A robot's plastic hood has a slot down its rear wall so that it can lift off past a conduit; this part fills the slot, stays on the arm, and holds up the rear end of a connector panel inside. Take x forward from the shoulder axis and heights from the arm's top face. The slot is 50 mm wide at the bottom and narrows by 0.5° a side; the wall's outside stands at x = 510 mm, leans forward by 3°, and turns into the crown about 211 mm up with a 15 mm radius. The arm has two M4 threads at x = 537, ±61 mm; the panel's top is 201.5 mm up, with two M4 threads at x = 545, ±14 mm. Hands push plugs into the panel with up to 100 N. The hood must pass without rubbing. 600 a year.

One bent sheet can be cover and stay at once: a C with its back in the slot, its foot on the arm and its head over the panel. I take 2 mm galvanised DX51D, laser cut, bent, tumbled, and painted to match the hood.

The back leans by 3° with the wall and starts at x = 511 mm. The sides follow the slot's taper with 0.8 mm of play each, so the strip is 48.4 mm wide at the foot. The upper bend has a 15 mm outer radius, so it carries on the hood's edge; the lower one has 2 mm inside.

The arm's threads lie outside the slot, so the foot spreads into two ears, 134 mm over all. The head's underside is 209.5 mm up, which leaves room for 8 mm spacers on the panel.

The model, in CadQuery:

```python
"""Hood strip. Fills the hood's slot and carries the user panel's rear end; it stays on the arm when the hood comes off.
Here z counts from the underside of the robot's base: the arm's top face lies at z = 610."""

import math
import cadquery as cq

ARM_H = 133
ARM2_LOW = 477
ARM2_TOP = ARM2_LOW + ARM_H
LUG_PLAY = 0.8
HOOD_WALL = 3.5
HOOD_DRAFT = 3
HOOD_RIM = (508, 1274, 94)
CROWN_TOP = 831
SHOULDER_R = 15
WELL_FLOOR = 815
SLOT_HALF, SLOT_DRAFT = 25, 0.5  # at the rim: a slot down the rear wall lets the hood pass the conduit, and a flush strip closes it
STRIP_BACK, STRIP_FRONT, STRIP_SPACER = 511, 552, (8, 4.3, 8)  # the strip is also the stay of the user panel's rear end
STRIP_EARS, STRIP_FOOT_SCREWS, STRIP_HEAD_SCREWS = (528, 543, 67), ((537,), 61), ((545,), 14)  # from, to, half width; x and y
SHEET = 2
BEND_R = 2
USER_TOP = WELL_FLOOR - HOOD_WALL
STRIP_TOP, STRIP_BENDS = USER_TOP + STRIP_SPACER[2] + SHEET, (SHOULDER_R - SHEET, BEND_R)
CLEAR = {3: 3.4, 4: 4.5, 5: 5.5, 6: 6.6, 8: 9, 10: 11, 12: 13.5, 16: 17.5}


def tan(degrees):
    return math.tan(math.radians(degrees))


def both_sides(xs, y):
    return [(x, side * y) for x in xs for side in (-1, 1)]


def slot_half(z, play=0):
    return SLOT_HALF - (z - ARM2_TOP) * tan(SLOT_DRAFT) - play


def hood_slot(play=0):
    """From the window down to the rim. With the elbow straight, the hood lifts off past the strip and the conduit, and no line is undone."""
    low, high = ARM2_TOP - 1, CROWN_TOP
    return (
        cq.Workplane("YZ")
        .workplane(offset=HOOD_RIM[0])
        .polyline([
            (-slot_half(low, play), low),
            (slot_half(low, play), low),
            (slot_half(high, play), high),
            (-slot_half(high, play), high),
        ])
        .close()
        .extrude(STRIP_FRONT + 1 - HOOD_RIM[0])
    )


def back_corner(z, depth=0):
    """The point (x, z) of the sloping back, at a depth into the sheet."""
    return STRIP_BACK + (z - ARM2_TOP) * tan(HOOD_DRAFT) + depth / math.cos(math.radians(HOOD_DRAFT)), z


head_outer, foot_outer = back_corner(STRIP_TOP), back_corner(ARM2_TOP)
head_inner, foot_inner = back_corner(STRIP_TOP - SHEET, SHEET), back_corner(ARM2_TOP + SHEET, SHEET)

cover = (
    cq.Workplane("XZ")
    .polyline([
        (STRIP_FRONT, STRIP_TOP),
        head_outer,
        foot_outer,
        (STRIP_EARS[1], ARM2_TOP),
        (STRIP_EARS[1], ARM2_TOP + SHEET),
        foot_inner,
        head_inner,
        (STRIP_FRONT, STRIP_TOP - SHEET),
    ])
    .close()
    .extrude(SLOT_HALF, both=True)
)

# the inner bends come first: the outer ones need their material
for (x, z), r in (
    (head_inner, STRIP_BENDS[0]),
    (foot_inner, STRIP_BENDS[1]),
    (head_outer, STRIP_BENDS[0] + SHEET),
    (foot_outer, STRIP_BENDS[1] + SHEET),
):
    cover = cover.edges("|Y").edges(cq.selectors.NearestToPointSelector((x, 0, z))).fillet(r)

cover = cover.intersect(hood_slot(LUG_PLAY))

ears = cq.Workplane("XY", origin=((STRIP_EARS[0] + STRIP_EARS[1]) / 2, 0, ARM2_TOP)).box(
    STRIP_EARS[1] - STRIP_EARS[0], 2 * STRIP_EARS[2], SHEET, centered=(True, True, False)
)
cover = cover.union(ears)

for top, screws in ((ARM2_TOP + SHEET, STRIP_FOOT_SCREWS), (STRIP_TOP, STRIP_HEAD_SCREWS)):
    holes = (
        cq.Workplane("XY", origin=(0, 0, top))
        .pushPoints(both_sides(*screws))
        .circle(CLEAR[4] / 2)
        .extrude(-SHEET)
    )
    cover = cover.cut(holes)

result = cover
```
